On a toy robot's back are two push buttons, one for power and one for pairing, and this is the cap that the finger touches. Heights are from the circuit board. Below it is a switch whose plunger is 3.5 mm across, ends at 12 mm, and moves 0.25 mm under 2.6 N. Above it is the back shell, with a hole of 7.5 mm; the shell's inside is at least 12 mm up, and its outside about 14.7 mm at the hole's middle. The robot often falls on its back, which must not press the button, and the cap must never come out through the hole. 40,000 caps are needed a year.

To survive a fall on the back, the cap has to end below the shell's face. Its top is at 13.7 mm, about 1 mm under, where a fingertip still reaches it. It is 7 mm across, with 0.25 mm of play all round in the hole, and its upper edge is rounded by 0.7 mm.

A flange of 8.6 mm is wider than the hole, so the cap stays inside even if its glue fails. The flange's upper face is at 11.4 mm, clear of the shell, so the switch isn't held and its short travel stays free.

A blind bore of 3.6 mm slips 2.4 mm over the plunger, which guides the cap, and glue fixes it there. The roof over the plunger is 1.7 mm thick. It is moulded in ABS and parted at its rim.

The model, in CadQuery:

```python
"""Button. Its flange keeps it behind the back shell."""

import cadquery as cq

BUTTON_D = 7
BUTTON_FLANGE = 8.6
PLUNGER_D = 3.5
PLUNGER_TOP = 12
BUTTON_TOP = 13.7

rim, top, bore = PLUNGER_TOP - 2.4, BUTTON_TOP, PLUNGER_D / 2 + 0.05
button = (
    cq.Workplane("XZ")
    .polyline([
        (0, PLUNGER_TOP),
        (bore, PLUNGER_TOP),
        (bore, rim + 0.3),
        (bore + 0.3, rim),
        (BUTTON_FLANGE / 2, rim),
        (BUTTON_FLANGE / 2, rim + 1.8),
        (BUTTON_D / 2, rim + 1.8),
        (BUTTON_D / 2 - 0.1, top),
        (0, top),
    ])
    .close()
    .revolve(360, (0, 0, 0), (0, 1, 0))
    .faces(">Z")
    .edges()
    .fillet(0.7)
)

result = button
```
